Close the tail of a drone's fuselage round its pusher motor, so that the air flows smoothly to the spinner and the motor stays cool. Distances run aft from the motor's mounting face, along its axis. The fuselage shells end at 12 mm, about 89 mm wide and 86 high there. The motor is 50 mm across and reaches 42 mm; the spinner, 54 mm across, begins at 64. A ring inside the shells' end reaches aft to 28 mm, with its outside 1.6 mm under the fuselage's outer surface, and has four M3 threads at 21 mm, two above and two below, each 27 mm to the side. Cooling air arrives through holes in the mounting face. The piece comes off for service and carries only air loads. Yearly number: 60.

This is a short shell that blends an 89 x 86 mm oval into a 54 mm circle. It is printed in PA12 powder and painted, since a forming mould for so small a piece, plus trimming at both ends, isn't worth it at 60 a year.

- **Length:** from 12.6 to 62 mm. This leaves a 0.6 mm seam to the shells and 2 mm to the turning spinner.
- **Wall:** 1.5 mm, like a skin, as it carries no structure. It is open at both ends and slips forward over the ring.
- **Screws:** four 3.4 mm holes, square to the surface, over the ring's threads. The cowl comes off backward once propeller and spinner are removed.
- **Air:** three slots of 22 x 5 mm in the underside, at the motor's rear end, let warm air out along with the gap at the spinner. Underneath, they take in little rain.

The part in build123d (millimetres):

```python
"""Tail cowl.

x points forward and z up. The motor's mounting face lies at x = 212, and its axis at y = 0, z = 223.
"""

import math
from bisect import bisect
from functools import cache
from itertools import accumulate
from build123d import *

LEFT, RIGHT = 1, -1
SIDES = (LEFT, RIGHT)
FUSELAGE_ROWS = [
    (150, 196, 250, 27, 2), (180, 186, 261, 38, 2), (230, 175, 274, 53, 2.15), (300, 167, 283, 68, 2.45),
    (400, 162, 289, 80, 2.7), (570, 161, 296, 88, 2.8), (740, 162, 303, 90, 2.8), (915, 166, 310, 88, 2.8),
    (1100, 173, 314, 81, 2.7), (1230, 179, 314, 71, 2.6), (1310, 189, 313, 61, 2.5), (1390, 213, 311, 49, 2.4),
    (1460, 243, 308, 36, 2.3), (1548, 278, 304, 17, 2.1)]
SNOUT_ROUND = 24
FUSELAGE_WALL = 1.5
COWL_X = 200
SEAM = 0.6
COWL_SCREW_X, COWL_SCREW_Y = 191, 27


def section(x, y0, y1, z0, z1, n, slope):
    """The outline across X at x: y0 to y1 wide at z = 0, z0 to z1 high, of fullness n. Both halves lean in by slope, the draft."""
    y, half, edges = (y0 + y1) / 2, (y1 - y0) / 2, []
    for high in (z1, z0):
        lean = min(slope * abs(high), 0.6 * half)
        turns = [k * math.pi / 200 for k in range(201)]
        rise = [abs(math.sin(t)) ** (2 / n) if 0 < k < 200 else 0 for k, t in enumerate(turns)]
        fine = [(x, y + (half - lean * r) * math.copysign(abs(math.cos(t)) ** (2 / n), math.cos(t)), high * r) for t, r in zip(turns, rise)]
        points, step = spaced(fine, 12)
        ways = [Vector(0, -lean, way * high).normalized() * step for way in (1, -1)]
        edges.append(Edge.make_spline(points, ways, parameters=list(range(13)), scale=False))
    return Wire(edges)


def spaced(fine, count):
    """Points at even steps along a fine polyline, and the step."""
    run = [0, *accumulate(math.dist(a, b) for a, b in zip(fine, fine[1:]))]
    spots = [(bisect(run, s := run[-1] * k / count) - 1, s) for k in range(1, count)]
    inner = [[p + (q - p) * (s - run[i]) / (run[i + 1] - run[i]) for p, q in zip(fine[i], fine[i + 1])] for i, s in spots]
    return [Vector(*p) for p in (fine[0], *inner, fine[-1])], run[-1] / count


def flowing(rows, places, s):
    """The row at s, on curves that pass through the rows at their places and never overshoot them."""
    rates = [[(v - u) / (q - p) for u, v in zip(a, b)] for a, b, p, q in zip(rows, rows[1:], places, places[1:])]
    slopes = [rates[0], *([2 * p * q / (p + q) if p * q > 0 else 0 for p, q in zip(a, b)] for a, b in zip(rates, rates[1:])), rates[-1]]
    k = min(max(bisect(places, s) - 1, 0), len(rows) - 2)
    h = places[k + 1] - places[k]
    t = (s - places[k]) / h
    return [(1 + 2 * t) * (1 - t) ** 2 * a + t * (1 - t) ** 2 * h * p + t * t * (3 - 2 * t) * b + t * t * (t - 1) * h * q
            for a, b, p, q in zip(rows[k], rows[k + 1], slopes[k], slopes[k + 1])]


def row_at(rows, x):
    return flowing(rows, [r[0] for r in rows], x)


def walled(rows, x, wall):
    """The row (x, y0, y1, z0, z1, n) at x, drawn in by a wall that is measured square to the surface."""
    r, a, b = row_at(rows, x), row_at(rows, x - 1), row_at(rows, x + 1)
    return [x, *(r[i] + wall * math.hypot(1, (b[i] - a[i]) / 2) * (1 if i % 2 else -1) for i in range(1, 5)), r[5]]


def body(rows, at, wall=0.0, nose=0, step=30, span=None, draft=1.5):
    """A smooth solid along X through rows (x, y0, y1, z0, z1, n), parted at z = 0 of the plane at.
    wall: the room inside; nose: a round front end of that depth; span: only that length."""
    x0, x1 = span or (rows[0][0], rows[-1][0])
    nose = nose if x1 == rows[-1][0] else 0
    x1 -= nose
    count = max(round((x1 - x0) / step), 4)
    laid = [walled(rows, x0 + (x1 - x0) * k / count, wall) for k in range(count + 1)]
    if nose:
        for angle in (20, 38, 54, 68, 79, 86):
            x, y0, y1, z0, z1, n = walled(rows, x1 + (nose - wall) * math.sin(math.radians(angle)), wall)
            f, y = math.cos(math.radians(angle)), (y0 + y1) / 2
            laid.append((x, y + (y0 - y) * f, y + (y1 - y) * f, z0 * f, z1 * f, n))
    return Solid.make_loft([at * section(*r, math.tan(math.radians(draft))) for r in laid])


def upright(rows):
    """Rows (x, bottom, top, half width, n) for a body that is parted down its middle."""
    return [(x, low, high, -half, half, n) for x, low, high, half, n in rows]


def rod(d, a, b):
    a, b = Vector(a), Vector(b)
    return Solid.make_cylinder(d / 2, (b - a).length, Plane(a, z_dir=b - a))


FUSELAGE = upright(FUSELAGE_ROWS)


@cache
def fuselage(wall=0.0, span=None):
    return body(FUSELAGE, Plane.XZ, wall, SNOUT_ROUND, step=25, span=span)


def frame(origin, z_dir, x_dir=None):
    return Location(Plane(origin, x_dir=x_dir, z_dir=z_dir))


def point(place, x=0.0, y=0.0, z=0.0):
    return (place * Pos(x, y, z)).position


def fuselage_point(x, y, up=1):
    _, low, high, _, half, n = row_at(FUSELAGE, x)
    r = abs(y) / half
    return Vector(x, y, (low + high) / 2 + up * ((high - low) / 2 - math.tan(math.radians(1.5)) * half * r) * (1 - r ** n) ** (1 / n))


def on_fuselage(x, y, up=1):
    """A place on the fuselage's back or belly, with its Z square to the skin."""
    along, side = fuselage_point(x + 1, y, up) - fuselage_point(x - 1, y, up), fuselage_point(x, y + 1, up) - fuselage_point(x, y - 1, up)
    return frame(fuselage_point(x, y, up), along.cross(side) * up)


COWL_SCREWS = [on_fuselage(COWL_SCREW_X, s * COWL_SCREW_Y, up) for up in (1, -1) for s in SIDES]

x0, x1 = FUSELAGE[0][0], COWL_X - SEAM
with BuildPart() as cowl:
    add(fuselage(0, (x0, x1)))
    add(fuselage(FUSELAGE_WALL, (x0 - 2, x1 + 2)), mode=Mode.SUBTRACT)
    add([rod(3.4, point(s, z=3), point(s, z=-4)) for s in COWL_SCREWS], mode=Mode.SUBTRACT)
    with BuildSketch(Plane.XY.offset(170)):  # air outlets underneath
        with Locations((168, 0)), GridLocations(1, 10, 1, 3):
            SlotOverall(22, 5)
    extrude(amount=34, mode=Mode.SUBTRACT)

result = cowl.part
```
